A 1.9 mm steel cover closes a window 204 mm wide and 102 high in a carrier's 3 mm end panel. Screws hold it along the top only; this piece, fixed to the cover's back, must hold the lower edge and pull it onto a sponge seal, which is squeezed from 3 mm to 2 between cover and panel. It catches the window's sill, a straight edge with 8 mm corner radii. The cover goes on with a short drop from above, without tools at the bottom, and comes off often for fuses. Rough ground shakes it. Need: 300 a year.

A plain hook would need an exact gap: slightly wide and the seal leaks, slightly tight and the cover won't drop. A sloping tongue works as a wedge instead, and pulls the cover in as it goes down.

It is 3 mm S235, laser-cut and bent once by 30 degrees. A 20 mm leg lies flat on the cover for welding. From the bend, about 9 mm above the sill, the tongue runs down and inward. It crosses the 2 mm gap and the panel's 3 mm, then reaches 6 mm past the sill's inner edge, so the edge rides on the slope and shaking can't lift it off easily.

The hook is 150 mm wide, which spreads the pull along the seal and keeps the thin cover from bowing. That leaves 27 mm at each side of the window, clear of the corner radii.

CAD program (CadQuery, mm):

```python
"""Hatch hook. Welded behind the hatch, it wedges over the sill and draws the lower edge onto the seal.

Drawn lying down: the cover's back is z = 0, +Z points into the carrier and +Y down. The bend is at y = 0, 9.1 mm above the sill.
"""

import math
import cadquery as cq

SHEET = 3.04
BEND_R = 3.5
HATCH_GAP = 2
HOOK_W, HOOK_LEG, HOOK_BITE, HOOK_ANGLE = 150, 20, 6, 30
HOOK_REACH = (HATCH_GAP + SHEET) / math.sin(math.radians(HOOK_ANGLE))  # along its slope, to the sill's inner edge

HOOK_TURN = math.radians(HOOK_ANGLE)
HOOK_KNEE = SHEET / 2 * math.tan(HOOK_TURN / 2)  # the sheet's middle turns this far above its face's corner

hook = (
    cq.Workplane("YZ")
    .moveTo(-HOOK_LEG, 0)
    .lineTo(HOOK_KNEE, 0)
    .polarLine(HOOK_REACH + HOOK_BITE, HOOK_ANGLE)
    .polarLine(SHEET, HOOK_ANGLE + 90)
    .lineTo(-HOOK_KNEE, SHEET)
    .lineTo(-HOOK_LEG, SHEET)
    .close()
    .extrude(HOOK_W / 2, both=True)
)
hook = hook.edges("|X").edges(cq.selectors.NearestToPointSelector((0, -HOOK_KNEE, SHEET))).fillet(BEND_R)
hook = hook.edges("|X").edges(cq.selectors.NearestToPointSelector((0, HOOK_KNEE, 0))).fillet(BEND_R + SHEET)

result = hook
```
